- The electronics bay of a mobile robot needs a right-hand side wall, which also carries the equipment deck.
- Positions in mm: x rearward from the drive axle, y to the right of the centreline, z above ground.
- Below: the bay's floor, top face at z = 231. Above: a frame, underside at z = 376. Both are joined to the wall by 4.8 mm blind rivets at y = 191: the floor at x = -195, -75, 75 and 225, the frame at x = -190, -28, 130 and 230.
- Ends: front and rear bulkheads, whose side flanges meet the wall's inner face at y = 174, with joints at x = -196 and 235, each of two such rivets, at z = 261 and 346.
- Deck screws, M5, come down through the frame at y = 191, x = -137, -64, 9 and 82.
- Worst load: the whole payload, 590 N, on this side's four screws.
- A lamp's lead passes outward between x = 20 and 50, at z = 300, and must not chafe.
- Indoor, dry. 300 a year.

The deck's screws stand 17 mm outside the bay's inner face, so the wall becomes a channel that opens outward: a web with a flange at top and bottom, each with a 19 mm flat. It is folded from 3 mm aluminium 5052-H32.

With all the payload on this side, each screw passes on 148 N, 14 mm from the web. On 30 mm of flange that is 148 × 14 / 45 = 46 MPa, which the alloy bears easily. The four holes take M5 clinch nuts, so the deck can be screwed on from above.

The web itself has little to do. Two windows of 110 × 79 mm with 15 mm corners leave 245 mm of its 465 mm length, and 590 N on that section is under 1 MPa. The lamp's lead leaves through the rear window, and the large corner radius lets a rubber edge strip follow the cut.

The model, in OpenSCAD:

```openscad
// Right bay wall.

$fn = 96;
eps = 0.5;

TOP = 382;
PORT_XS = [for (k = [0:3]) -137 + 73 * k];
// a flange's flat, and its holes from the web's far face
PLATE = 3;
BEND_R = 4;
FLANGE = 19;
FLANGE_HOLE = 17;
BEND = PLATE + BEND_R;
RIVET_HOLE = 5;
CLINCH_HOLE = 6.4;
// undersides
SHELF_Z = 228;
FRAME_Z = TOP - 2 * PLATE;
SHELF_TOP = SHELF_Z + PLATE;
BAY_Y = 174;
BAY_FRONT = -213;
BAY_REAR = 252;
// the lamp's lead leaves by the rear one
BAY_WINDOW_XS = [-115, 15];
BAY_WINDOW_Z = 299.5;
BAY_WINDOW = [110, 79];
BAY_WINDOW_R = 15;

BAY_HOLE_Y = BAY_Y + FLANGE_HOLE;
BAY_ZS = [SHELF_TOP + 30, FRAME_Z - 30];
BAY_CORNER_XS = [BAY_FRONT + FLANGE_HOLE, BAY_REAR - FLANGE_HOLE];
BAY_FLOOR_XS = [-195, -75, 75, 225];
FRAME_XS = [-190, -28, 130, 230];

low = SHELF_TOP + BEND;
high = FRAME_Z - BEND;
flange_length = BAY_REAR - 8 - BAY_FRONT;

module way_outline(size, r) {
    offset(r = r) offset(delta = -r) square(size, center = true);
}

// Section through the web and both flanges, with the flanges overlong
module channel_section() {
    module core() {
        translate([BAY_Y + BEND, low]) square([FLANGE + BEND, high - low]);
    }
    difference() {
        offset(r = BEND) core();
        offset(r = BEND_R) core();
    }
}

// Outline of the flanges from above, with their free corners rounded
module flange_outline() {
    hull() {
        translate([BAY_FRONT, BAY_Y - eps]) square([flange_length, BEND]);
        for (x = [PLATE, flange_length - PLATE])
            translate([BAY_FRONT + x, BAY_Y + BEND + FLANGE - PLATE]) circle(PLATE);
    }
}

module flanged_web() {
    intersection() {
        translate([BAY_FRONT - eps, 0, 0])
            rotate([90, 0, 90])
                linear_extrude(flange_length + 2 * eps) channel_section();
        translate([0, 0, SHELF_TOP - eps])
            linear_extrude(FRAME_Z - SHELF_TOP + 2 * eps) flange_outline();
    }
    translate([BAY_FRONT, BAY_Y, low])
        cube([BAY_REAR - BAY_FRONT, PLATE, high - low]);
}

// Holes in a flange whose underside is at z
module flange_holes(xs, z, d) {
    for (x = xs)
        translate([x, BAY_HOLE_Y, z - eps])
            cylinder(d = d, h = PLATE + 2 * eps);
}

module bay_wall() {
    difference() {
        flanged_web();

        for (x = BAY_WINDOW_XS)
            translate([x, BAY_Y + PLATE + eps, BAY_WINDOW_Z])
                rotate([90, 0, 0])
                    linear_extrude(PLATE + 2 * eps) way_outline(BAY_WINDOW, BAY_WINDOW_R);

        // Bay floor rivets
        flange_holes(BAY_FLOOR_XS, SHELF_TOP, RIVET_HOLE);

        // Bay corner rivets
        for (x = BAY_CORNER_XS, z = BAY_ZS)
            translate([x, BAY_Y + PLATE + eps, z])
                rotate([90, 0, 0])
                    cylinder(d = RIVET_HOLE, h = PLATE + 2 * eps);

        // Frame rivets and deck screws
        flange_holes(FRAME_XS, FRAME_Z - PLATE, RIVET_HOLE);
        flange_holes(PORT_XS, FRAME_Z - PLATE, CLINCH_HOLE);
    }
}

bay_wall();
```
